Inside a small clockwork motor a wheel on the crankshaft has to drive a pinion of eight teeth, module 0.5, 20° and profile shift +0.3, six times as fast at 14.0 mm between centres, passing on at most 12.4 N mm. It sits on a 4 mm spigot against a shoulder 3.6 mm from the frame's inner face, the spigot being spread over it afterwards with 0.5 mm of length allowed for the wheel; the driven pinion spans 2.2 to 4.9 mm from that face, and another wheel begins at 4.9 mm. The winding core, 5 mm in diameter, passes 16 mm from the crankshaft's axis, and 200,000 wheels are needed a year.

Six to one on eight teeth means 48 teeth and a 24 mm pitch circle. The tooth load is only 12.4/12 = 1.0 N, so 0.5 mm sheet carries it and fits the length given on the spigot.

A flat wheel at this volume is stamped. Bore, holes and teeth are cut in one compound die, so the teeth run true to the 4 mm bore. C260 brass blanks cleanly and runs well with a drop of oil.

The profile shift is −0.3, which matches the pinion's +0.3 and keeps the standard centre distance. It also brings the tips down to 24.7 mm in diameter, which leaves 1.15 mm to the winding core. The tooth is thinned by 0.1 mm for backlash.

Five 6 mm holes on a 6.8 mm radius take out about 0.6 g. They leave 1.8 mm of brass round the bore and 1.4 mm under the tooth roots.

The part in build123d (millimetres):

```python
"""Crank wheel."""

from functools import cache
from math import acos, cos, degrees, pi, radians, sin, tan
from build123d import *

MODULE, PRESSURE_ANGLE, SHIFT, BACKLASH = 0.5, 20, 0.3, 0.1
WHEEL_TEETH = 48
WHEEL_T = 0.5
WHEEL_HOLES = (5, 6, 6.8)
CRANK_SPIGOT_D = 4


def step(start, length, angle):
    """The point that lies at a length and an angle from another."""
    return start[0] + length * cos(radians(angle)), start[1] + length * sin(radians(angle))


def pitch_radius(teeth):
    return MODULE * teeth / 2


@cache
def gear_outline(teeth, shift, backlash):
    """Involute teeth, the first on the x axis."""
    pitch, alpha = pitch_radius(teeth), radians(PRESSURE_ANGLE)
    base, root, tip = pitch * cos(alpha), pitch + MODULE * (shift - 1.25), pitch + MODULE * (shift + 1)
    thickness = MODULE * (pi / 2 + 2 * shift * tan(alpha)) - backlash

    def flank(r, side):
        roll = acos(min(base / r, 1))
        return step((0, 0), r, side * degrees(thickness / (2 * pitch) + tan(alpha) - alpha - tan(roll) + roll))

    start = max(base, root)
    with BuildSketch() as tooth:
        with BuildLine():
            for side in (-1, 1):
                ThreePointArc(*[flank(r, side) for r in (start, (start + tip) / 2, tip)])
                Line((0, 0), flank(start, side))
            Line(flank(tip, -1), flank(tip, 1))
        make_face()
    with BuildSketch() as gear:
        Circle(root)
        with PolarLocations(0, teeth):
            add(tooth.sketch)
    return gear.sketch


def lighten(count, d, radius):
    with PolarLocations(radius, count, 120 / count):
        Circle(d / 2, mode=Mode.SUBTRACT)


with BuildPart() as wheel:
    with BuildSketch():
        add(gear_outline(WHEEL_TEETH, -SHIFT, BACKLASH))
        Circle(CRANK_SPIGOT_D / 2, mode=Mode.SUBTRACT)
        lighten(*WHEEL_HOLES)
    extrude(amount=WHEEL_T)

result = wheel.part
```
